Below each side panel of a wheeled cabinet, the raw edge of a 10 mm floor plate shows. Design the strip that covers it and closes the gap toward the floor.

- The plate's edge is straight, 300.5 mm from the cabinet's middle, between 95 and 105 mm above the floor. The strip is welded to it.
- The removable panel stands on the plate's top face, and nothing else may carry it.
- Corner skins end at either side, 641 mm apart, with their outer faces 302 mm from the middle, and run straight down to 60 mm above the floor. The strip should look like their continuation.
- Keep at least 50 mm free above the floor for thresholds and cables.
- A castor swings behind the strip. At 60 mm above the floor its wheel reaches 277 mm from the middle.
- Expect kicks from shoes and knocks from pallets.
- It is coated with the frame. 400 a year.

The step from 300.5 to 302 mm sets the sheet at 1.5 mm, so the strip lies on the plate's edge and comes flush with the corners. DC01 bends cleanly and welds to the plate.

It is 640 mm long, which leaves 0.5 mm at each corner skin. Its top stops at 104.5 mm, half a millimetre under the plate's face, so the panel rests on the plate and not on a thin edge.

A flat strip hanging 35 mm below the plate would dent at the first kick. A level 300 N at its lower edge spreads over only some 70 mm of its length, and 300 x 35 / (70 x 1.5² / 6) makes 400 N/mm2, where DC01 yields at about 200. Sloping the lower part inward by 22 mm from a fold at 93 mm would set the free edge back from pallets but not stiffen it: the lever to the fold is still 33 mm. The slope would also fall back by up to 22 mm behind the corner skins and leave their ends bare.

So the strip runs straight down to 60 mm, flush with the corners, and has its one bend there: a lip of 15 mm turned inward, which stays 10 mm clear of the castor. The lip takes the kick edge-on. As a beam of 420 mm4 on the springy strip it spreads the load over some 190 mm, and 300 x 35 / (190 x 1.5² / 6) makes 150 N/mm2. A kick of more than about 400 N still dents it. A pallet's upright side also meets the strip where the plate's edge backs it, and the plate takes that knock. A free end would bend sooner, so a tack on the inside, at the foot of each end, ties the strip to the corner skin. One laser cut and one stroke of the brake make it.

The model, in build123d:

```python
"""Sill."""

import math
from functools import cache
from build123d import *

sheet, bend_r = 1.5, 1.5
body_half = 302
panel_x = (277, 916)
skirt_z, base_top, sill_lip = 60, 105, 15
X = (1, 0, 0)
Y = (0, 1, 0)
Z = (0, 0, 1)
ADD = Mode.ADD


def path(points, closed):
    """Lines through points (x, y), with an arc at each (x, y, radius)."""
    corners, runs = [Vector(p[0], p[1]) for p in points], []
    for k, p in enumerate(corners):
        r = points[k][2] if len(points[k]) > 2 else 0
        if not r:
            runs.append((p, None, p))
            continue
        a, b = (corners[k - 1] - p).normalized(), (corners[(k + 1) % len(corners)] - p).normalized()
        half = math.acos(a.dot(b)) / 2
        runs.append((p + a * (r / math.tan(half)), p + (a + b).normalized() * (r / math.sin(half) - r), p + b * (r / math.tan(half))))
    edges = []
    for k, (start, middle, end) in enumerate(runs):
        if middle is not None:
            edges.append(Edge.make_three_point_arc(start, middle, end))
        if (closed or k + 1 < len(runs)) and (runs[(k + 1) % len(runs)][0] - end).length > 1e-6:
            edges.append(Edge.make_line(end, runs[(k + 1) % len(runs)][0]))
    return edges


def outline(points, holes=()):
    """A sketch inside points, less round holes (x, y, diameter)."""
    return Face(Wire(path(points, True)), [Wire.make_circle(d / 2, Plane((x, y, 0))) for x, y, d in holes])


def folds(points, r, t):
    """Both faces of a bent strip: one through points, the other t to its left; r is the inside radius."""
    near, far = [], []
    for k, p in enumerate(points):
        ways = [(Vector(*b[:2]) - Vector(*a[:2])).normalized() for a, b in zip(points[max(k - 1, 0):k + 1], points[max(k - 1, 0) + 1:k + 2])]
        left = sum((Vector(-w.Y, w.X) for w in ways), Vector()).normalized()
        q = Vector(*p[:2]) + left * (t / left.dot(Vector(-ways[0].Y, ways[0].X)))
        inside = p[2] if len(p) > 2 else r
        radii = (0, 0) if len(ways) == 1 else (inside + t, inside) if ways[0].cross(ways[1]).Z > 0 else (inside, inside + t)
        near.append((*p[:2], radii[0]))
        far.append((q.X, q.Y, radii[1]))
    return near, far


def bent(points, r=bend_r, t=sheet):
    """The section of a bent strip."""
    near, far = folds(points, r, t)
    return outline(near + far[::-1])


def prism(sketch, axis, a, b, mode=ADD):
    """Extrudes from a to b along an axis; the sketch is (x, y) for Z, (x, z) for Y and (y, z) for X."""
    plane = {Z: Plane.XY.offset(a), Y: Plane.XZ.offset(-a), X: Plane.YZ.offset(a)}[axis]
    extrude(plane * sketch, amount=b - a, dir=axis, mode=mode)


panel_half = (panel_x[1] - panel_x[0]) / 2


@cache
def make_sill():
    """A lip turned inward stiffens its lower edge against kicks."""
    with BuildPart() as p:
        prism(bent([(-body_half, base_top - 0.5), (-body_half, skirt_z), (sill_lip - body_half, skirt_z)]), X, -panel_half - 0.5, panel_half + 0.5)
    return p.part


result = make_sill()
```
